In a microscope's base, a 1 W LED shines upward through a collector lens. This part holds the lens over the LED and screens stray light. Heights are from the base's metal deck, positions from the optical axis.

- Lens: 34 mm across, 2 mm thick at its edge, glued in; flat underside at height 34 mm. At least 28 mm of it stays clear.
- LED: on a 20 mm plate on the deck, with screw heads out to radius 11 mm. Its leads pass a grommet 8.5 mm across at (8, -13).
- Deck: flat for 23.5 mm to either side in y, then falling away. It has 2.5 mm holes at (0, ±17.5), reached from below through 2.5 mm of metal.
- Room: radius 30 mm. Moving parts come down to height 41 mm.
- 5 to 40 °C; wiped with 70% ethanol.
- Yearly need: 4,000.

The lens has to sit 34 mm above the deck with light shut in below it, which suits a hollow cone. It is moulded in black ABS and parted at the foot. Below the lens, walls of about 2.2 mm lean 4 degrees inside and out, so the core and the cavity both release.

The lens rests on a ledge with a 29 mm opening, inside a 34.3 mm recess that leaves 0.15 mm all round for glue.

Two posts run from the ledge down to the deck at 17.5 mm from the axis. They stand outside the 29 mm opening, and clear the LED's screw heads and the grommet. Each has a 1.8 mm pilot hole, 8 mm deep, for a 2.2 mm tapping screw from below, so no screw shows.

The foot is 51 mm across outside and 45.6 mm inside. Its inner edge, at 22.8 mm, still lands on the deck where the flat ends at 23.5 mm, so the foot closes all round.

How the ABS stands repeated wiping with ethanol is to be tested.

CAD program (CadQuery, mm):

```python
"""Lamp housing."""

import cadquery as cq

SIDES = (-1, 1)

LAMP_D, LAMP_H, LAMP_WALL, LAMP_SCREW_R = (50, 44.5), 39, 2.2, 17.5
COLLECTOR_D, COLLECTOR_Z = 34, 34


def lamp_d(z):
    return LAMP_D[0] + (LAMP_D[1] - LAMP_D[0]) * z / LAMP_H


ledge = COLLECTOR_Z - LAMP_WALL

# rows of (diameter, z), both rising
outside = [(LAMP_D[0] + 1, 0), (lamp_d(1.5), 1.5), (LAMP_D[1], LAMP_H)]
inside = [
    (LAMP_D[0] - 2 * LAMP_WALL, 0),
    (lamp_d(ledge) - 2 * LAMP_WALL, ledge),
    (COLLECTOR_D - 5, ledge),
    (COLLECTOR_D - 5, COLLECTOR_Z),
    (COLLECTOR_D + 0.3, COLLECTOR_Z),
    (COLLECTOR_D + 0.4, COLLECTOR_Z + 1),
    (LAMP_D[1] - 4.2, COLLECTOR_Z + 1),
    (LAMP_D[1] - 4, LAMP_H),
]

housing = (
    cq.Workplane("XZ")
    .polyline([(d / 2, z) for d, z in [*outside, *reversed(inside)]])
    .close()
    .revolve(360, (0, 0, 0), (0, 1, 0))
    .faces(">Z")
    .edges(cq.selectors.RadiusNthSelector(-1))
    .fillet(0.6)
)

# screw posts
posts = (
    cq.Workplane("YX", origin=(0, 0, ledge))
    .pushPoints([(side * LAMP_SCREW_R, 0) for side in SIDES])
    .circle(5 / 2)
    .extrude(ledge, taper=0.5)
)
screw_holes = (
    cq.Workplane("XY")
    .pushPoints([(0, side * LAMP_SCREW_R) for side in SIDES])
    .circle(1.8 / 2)
    .extrude(8, taper=0.5)
)

result = housing.union(posts).cut(screw_holes)
```
